On our EDM electrode chuck, two opposed screws push a 10 mm pin from either side to set the electrode's rotation, then lock it. Please design the screw; we need 240 a year.

Measure from the pin's axis at mid-position, along the screw. The flange has an M8 thread from 15 to 41 mm, then a 22 mm counterbore out to its surface at 56 mm. The pin sits 45 mm from the swivel's centre and must move 6.3 mm each way for ±8°. Turning the swivel against its spring friction takes about 550 N at the pin. Operators set it by fingers first and finish with a 6 mm key. Expect oil and frequent use.

Friction decides the head. At 550 N an M8 screw needs about 0.2 x 550 x 8 = 0.9 N m, which is hard to reach with oily fingers. The 20 mm knurled head therefore also has a 6 mm hexagon socket.

The shank is 45 mm long. With its tip on the centred pin, the head stands 9 mm off the counterbore's floor. The last 2 mm of the shank are thread run-out, which leaves 9 - 2 = 7 mm of stroke for the 6.3 mm needed. A 44 mm shank would give only 6 mm and miss it by 0.3 mm. The head clears the 22 mm bore by 1 mm all round. Its 14 mm length leaves about 8 mm outside the flange to grip.

I turn it from C45 and blacken it. The tip is reduced to 6 mm, so wear there cannot spoil the thread. A centre hole in the tip supports the slender shank during turning.

The part in build123d (millimetres):

```python
"""Swivel screw."""

import math
from build123d import *

ADD, CUT = Mode.ADD, Mode.SUBTRACT
TURNS = {"+Z": (0, 0, 0), "-Z": (180, 0, 0), "+X": (0, 90, 0), "-X": (0, -90, 0), "+Y": (-90, 0, 0), "-Y": (90, 0, 0)}
CENTRE_D = 2  # centre holes of slender turned pieces


def at(x=0, y=0, z=0, way="+Z", spin=0):
    """A place whose own z axis points the given way."""
    return Location((x, y, z), TURNS[way]) * Rot(0, 0, spin)


def polar(radius, angle):
    return radius * math.cos(math.radians(angle)), radius * math.sin(math.radians(angle))


def within(frames, places):
    return [frame * place for frame in frames for place in places]


SWIVEL_SCREW = (45, 20, 14)
SOCKET_AF = 6
SOCKET_DEEP = 5
KNURL_DEEP = 0.4


def outline(points):
    """A face through corners (u, v) or (u, v, radius)."""
    if sum(a[0] * b[1] - b[0] * a[1] for a, b in zip(points, [*points[1:], points[0]])) < 0:
        points = points[::-1]
    with BuildSketch(mode=Mode.PRIVATE) as sketch:
        Polygon(*[p[:2] for p in points], align=None)
        for radius in sorted({p[2] for p in points if len(p) > 2 and p[2]}):
            corners = [p[:2] for p in points if p[2:] == (radius,)]
            fillet([v for v in sketch.vertices() if any(math.dist((v.X, v.Y), c) < 1e-4 for c in corners)], radius)
    return sketch.sketch


def prism(axis, points, start, end, mode=ADD):
    """An outline extruded along X (y, z), Y (x, z) or Z (x, y)."""
    low, high = sorted((start, end))
    plane = {"X": Plane.YZ.offset(low), "Y": Plane.XZ.offset(-high), "Z": Plane.XY.offset(low)}[axis]
    extrude(plane * outline(points), high - low, dir=plane.z_dir, mode=mode)


def turned(points, mode=ADD):
    """An outline (radius, z) revolved about z."""
    revolve(Plane.XZ * outline(points), Axis.Z, mode=mode)


def rounds(places, d, z0, z1, mode=ADD):
    """A cylinder along the z axis of each place."""
    with Locations(*within(places, [at(z=(z0 + z1) / 2)])):
        Cylinder(d / 2, abs(z1 - z0), mode=mode)


def disc(d, z0, z1, mode=ADD):
    rounds([at()], d, z0, z1, mode)


def pads(places, length, width, z0, z1, mode=ADD):
    """A rectangular boss or opening along the z axis of each place."""
    with Locations(*within(places, [at(z=(z0 + z1) / 2)])):
        Box(length, width, abs(z1 - z0), mode=mode)


def hexagon(flats, z0, z1, mode=ADD):
    prism("Z", [polar(flats / math.sqrt(3), 60 * k) for k in range(6)], z0, z1, mode)


def centre_hole(end):
    """60 degrees, for the tailstock."""
    revolve(end * (Plane.XZ * outline([(0, 0), (CENTRE_D / 2, 0), (0, -polar(CENTRE_D, 60)[1])])), end.z_axis, mode=CUT)


def knurled_screw(shank, head_d, head_l, ball=False):
    """M8, with the tip, or the centre of a ball tip, on z = 0."""
    top = shank + head_l
    tip = [(0, -4), (4, -4, 3.99)] if ball else [(0, 0), (3, 0), (4, 1)]
    with BuildPart() as screw:
        turned([*tip, (4, shank), (head_d / 2, shank), (head_d / 2, top, 1.5), (0, top)])
        pads([at(spin=20 * k + 10) * at(head_d / 2, spin=45) for k in range(18)], 1.4 * KNURL_DEEP, 1.4 * KNURL_DEEP, shank, top, CUT)
        hexagon(SOCKET_AF, top - SOCKET_DEEP, top, CUT)
        disc(SOCKET_AF - 0.1, top - SOCKET_DEEP - 1.5, top, CUT)
        if not ball:
            centre_hole(at(way="-Z"))
    return screw.part


result = knurled_screw(*SWIVEL_SCREW)
```
